In each wheel of a small aircraft, two 625 ball bearings sit against shoulders 4 mm apart. An M5 axle screw with a lock nut clamps their inner rings. With nothing between the rings, the nut would load the balls sideways and the wheel would drag.

- Inner rings: bore 5 mm, 8.5 mm across their faces. The outer rings begin at 9.2 mm.
- Clamp load: up to 2 kN.
- The part must slide over the screw and may not touch anything that turns.
- There are three wheels on an aircraft, so 180 are needed a year.

Length decides whether this part works: it has to match the 4 mm between the shoulders, so that the nut clamps ring, spacer and ring as one solid stack. Turning from 6061-T6 bar faces both ends square in one clamping.

The outside is 8 mm, just under the 8.5 mm of the inner ring, so it bears on that ring alone and stays 0.6 mm clear of the outer one. The bore of 5.1 mm slides over the M5 screw and keeps the spacer nearly central.

Chamfers of 0.3 mm on the outer edges remove burrs that would hold the faces apart. They leave an end face of π/4 x (7.4² − 5.1²) = 22.6 mm². At 2 kN that is 89 MPa, about a third of the alloy's yield.

The model, in FreeCAD:

```python
"""Bearing spacer."""

import FreeCAD as App
import Part
from FreeCAD import Vector

BUSH_EDGE = 0.3
HUB_CORE = 14
BEARING = (5, 16, 5)
SPACER_D = 8
SPACER_BORE = 5.1


def bush(d, bore, length):
    body = Part.makeCylinder(d / 2, length)
    rims = [e for e in body.Edges if isinstance(e.Curve, Part.Circle)]
    body = body.makeChamfer(BUSH_EDGE, rims)
    return body.cut(Part.makeCylinder(bore / 2, length + 2, Vector(0, 0, -1)))


result = bush(SPACER_D, SPACER_BORE, HUB_CORE - 2 * BEARING[2])
Part.show(result)
```
